A folding blade for the anticlockwise rotors of a crop-spraying drone has to give about 24 N in hover at 2,260 rpm and 37 N at 2,800 rpm, with two blades to a rotor and the tip 419 mm from the shaft. Its pivot is a 6 mm bolt 38 mm from the shaft, in a slot with 7 mm between the washers; the holder leaves a round pocket of 11.5 mm radius about the pivot, and its stop faces meet the folded blade 11 mm from the pivot's centre. It flies through spray and dust, and 1,600 are needed a year.

Sixteen hundred identical twisted shapes justify a mould. Glass-filled nylon gives stiffness, and gating at the root lays the fibres along the blade.

The root is 7 mm thick and 22 mm wide, so it fills the slot and meets the stops. It is cored 2.2 mm deep from both faces to avoid a thick lump, leaving a full boss round the 6.2 mm hole.

Pitch rises to 22° at 130 mm radius, where the blade is widest, and falls to 13° at the tip. Thickness drops from 6.2 mm at the neck to 1.3 mm, which keeps mass near the shaft.

The blade weighs about 52 g with its centre 179 mm out, so it pulls 0.8 kN at full speed. Over about 80 mm² in the cored root that is 10 MPa. Lift also bends the neck until the pull balances it, and this needs a spin test.

The model, in CadQuery:

```python
"""Anticlockwise blade. The origin is the pivot's centre, halfway through the root and 38 mm out from the shaft;
x runs to the tip, y to the leading edge and z up. Radii are measured from the shaft."""

import math
import cadquery as cq

ROTOR_R = 419
PIVOT_R = 38
ROOT_R = 11
ROOT_T = 7
ROOT_NECK = 24
BLADE_EDGE = 0.9  # thickness of the leading and trailing edge
BLADE_ROWS = [  # radius, leading edge, trailing edge, pitch angle, thickness, share of it above the chord
    (56, 9.5, -9.5, 0, 6.2, 0.5), (72, 11, -11.5, 5, 6.2, 0.55), (90, 12.5, -20, 15, 5.6, 0.65), (108, 13.5, -32, 21, 4.8, 0.8), (130, 14.5, -38, 22, 4.4, 0.85), (180, 14.5, -33, 20, 4.1, 0.85),
    (260, 12.5, -22.5, 17, 3.5, 0.85), (340, 10, -13.5, 15, 2.7, 0.85), (402, 7.5, -7.5, 13, 2, 0.85), (414, 6, -5.5, 13, 1.7, 0.85), (ROTOR_R, 2.5, -2.5, 13, 1.3, 0.85)]
BLADE_STATIONS = [*range(56, 140, 9), *range(150, 391, 20), 402, 409, 414, 417, ROTOR_R]
BOTH = (1, -1)


def blade_row(radius):
    """The blade's sizes at any radius, on curves through its rows that never overshoot them."""
    rows = BLADE_ROWS
    rates = [[(v - u) / (b[0] - a[0]) for u, v in zip(a, b)] for a, b in zip(rows, rows[1:])]
    slopes = [[1] + [0] * 5, *([2 * p * q / (p + q) if p * q > 0 else 0 for p, q in zip(a, b)] for a, b in zip(rates, rates[1:])), rates[-1]]
    k = max(i for i, row in enumerate(rows[:-1]) if row[0] <= radius)
    h = rows[k + 1][0] - rows[k][0]
    t = (radius - rows[k][0]) / h
    return [(1 + 2 * t) * (1 - t) ** 2 * a + t * (1 - t) ** 2 * h * p + t * t * (3 - 2 * t) * b + t * t * (t - 1) * h * q for a, b, p, q in zip(rows[k], rows[k + 1], slopes[k], slopes[k + 1])]


def spline(points):
    return cq.Edge.makeSpline(points, parameters=[0, 0.09, 0.2, 0.38, 0.58, 0.79, 1])


def aerofoil(radius):
    _, lead, trail, pitch, thick, above = blade_row(radius)
    sides = []
    for way, share in ((1, above), (-1, 1 - above)):
        points = []
        for s, full in ((0, 0), (0.05, 0.45), (0.15, 0.82), (0.33, 1), (0.55, 0.88), (0.78, 0.53), (1, 0)):
            y = lead + (trail - lead) * s
            points.append(cq.Vector(radius - PIVOT_R, y, y * math.tan(math.radians(pitch)) + way * (BLADE_EDGE / 2 + (thick - BLADE_EDGE) * share * full)))
        sides.append(points)
    top, bottom = sides
    return cq.Wire.assembleEdges([spline(top), cq.Edge.makeLine(top[-1], bottom[-1]), spline(bottom), cq.Edge.makeLine(bottom[0], top[0])])


def make_ccw_blade():
    """Blades are weighed and paired within 0.2 g."""
    sections = [aerofoil(r) for r in BLADE_STATIONS]
    middle = (ROOT_NECK - ROOT_R) / 2
    blade = (
        cq.Workplane("XY", origin=(middle, 0, 0))
        .box(ROOT_NECK + ROOT_R, 2 * ROOT_R, ROOT_T)
        .edges("|Z and <X").fillet(ROOT_R - 0.1)
        .edges("|Z and >X").fillet(3)
        .faces("|Z").edges().chamfer(1.2)
        .union(cq.Workplane(obj=cq.Solid.makeLoft(sections)))
    )

    # cored out round the bolt's boss
    core = (
        cq.Sketch()
        .push([(middle, 0)])
        .rect(ROOT_NECK + ROOT_R - 5.6, 2 * ROOT_R - 5.6)
        .reset()
        .vertices()
        .fillet(7)
        .reset()
        .circle(5.8, mode="s")
    )
    for s in BOTH:
        blade = blade.cut(cq.Workplane("XY", origin=(0, 0, s * ROOT_T / 2)).placeSketch(core).extrude(-s * 2.2))

    return blade.cut(cq.Workplane("XY").circle(6.2 / 2).extrude(ROOT_T, both=True))


result = make_ccw_blade()
```
